A server blade's closed lever needs something to hold it until a thumb pushes sideways. Datum: the catch's pivot on the front frame, x right, y rearwards; z from the frame's flange; mm.

- Pivot: a rivet shoulder, 4.0 across.
- Lever: its nose has a front face at y -17.5, from x -0.8 to 2.7, z -1.7 to 2.5. It must be held against a 50 N pull, and must push the catch aside by itself when closing.
- Frame: the catch passes a window from x -10.95 to -1.3 in a wall at y -8 to -7. The window's ends are its stops, about 13° apart.
- Spring: a coil round the rivet fills the height from 2.55 upwards. Its 1 mm leg, centred at z 3.05, runs right and rearwards at 25°, tangent to a 2.8 radius, for 8.5. It pushes rearwards.

The thumb reaches to y -32 and gives at most 15 N. Make 20,000 a year, flame-retardant and easy to spot.

This is a flat hook with a thumb end, so I mould it in green PC V0, parted under its arm. The hub turns on the rivet with 0.2 mm of play.

The tooth reaches 2.9 mm over the lever's nose. At 13° it has moved 4 mm and clears the nose by about 1 mm. Its slanted front lets the closing lever push it aside. The contact lies nearly in line with the pivot, 0.65 mm off at 17.9 mm, or 2°. Friction therefore keeps a pull from opening it.

The arm is 7.6 mm wide and 2.4 mm thick, to pass under the spring. With 50 N pulling 5.8 mm off its middle, it sees about 15 MPa. In front of the frame the tooth is thicker, 4.2 mm, and covers the nose's full height.

A 3 mm peg behind the pivot takes the spring's leg. Three small ribs on the thumb end give grip.

CAD program (OpenSCAD, mm):

```openscad
// Catch. The brief's datum, the pivot at the flange's upper face, is at (3, 7, 1.9) here; the axes run the same way.

$fn = 96;

SHEET = 1;
FACE = -3;
FLANGE = 0.9;
HANDLE_Z = 0.2;
HANDLE_T = 4.2;
HANDLE_FRONT = -25;
CATCH = [3, 7];
CATCH_TURN = 25;
TOOTH_Y = -10.5;
CATCH_COIL_RADIUS = 2.8;
SHOULDER_D = 4;

top = HANDLE_Z + HANDLE_T;
arm = FLANGE + SHEET + 0.1;
eps = 0.01;

points = [
    [-7.2, HANDLE_FRONT], [1.9, HANDLE_FRONT], [1.6, -18],
    [5.1, TOOTH_Y - 0.4], [1.7, TOOTH_Y - 0.4], [1.7, 2.5],
    [7.5, 4], [9.5, 14], [7.5, 16], [0, 12],
    [-5.9, 1.5], [-5.9, -14.5], [-7.6, -16]
];

// arc of radius r that rounds the corner p between its neighbours a and b
function fillet(a, p, b, r) =
    let (
        u = (a - p) / norm(a - p),
        v = (b - p) / norm(b - p),
        half = acos(u * v) / 2,
        centre = p + (u + v) / norm(u + v) * r / sin(half),
        start = p + u * r / tan(half) - centre,
        from = atan2(start.y, start.x),
        sweep = sign(cross(p - a, b - p)) * (180 - 2 * half),
        steps = ceil($fn * abs(sweep) / 360)
    )
    [for (i = [0 : steps])
        centre + r * [cos(from + sweep * i / steps), sin(from + sweep * i / steps)]];

module outline() {
    n = len(points);
    polygon([
        for (i = [0 : n - 1])
            let (p = points[i])
            each abs(p.y - TOOTH_Y) > 1
                ? fillet(points[(i + n - 1) % n], p, points[(i + 1) % n], 0.8)
                : [p]
    ]);
}

module handle_area() {
    polygon([[-9, -30], [9, -30], [9, FACE], [-2.8, FACE], [-2.8, -11], [-9, -17]]);
}

module body() {
    intersection() {
        translate([0, 0, HANDLE_Z])
            linear_extrude(HANDLE_T) outline();

        // full depth at the handle, only above the flange elsewhere
        union() {
            linear_extrude(top + eps) handle_area();
            translate([-15, -40, arm]) cube([30, 60, top]);
        }
    }
}

module catch() {
    difference() {
        union() {
            body();

            // takes the spring's leg
            translate([CATCH.x, CATCH.y, top])
                rotate(CATCH_TURN)
                    translate([6.8, CATCH_COIL_RADIUS + 2, 0])
                        cylinder(r = 1.5, h = 1.4);

            // thumb ribs
            for (i = [0 : 2])
                translate([-5 + 2.3 * i, HANDLE_FRONT, arm])
                    cylinder(d = 0.8, h = top - arm);
        }

        translate([CATCH.x, CATCH.y, -eps])
            cylinder(d = SHOULDER_D + 0.2, h = top + 2 * eps);
    }
}

catch();
```
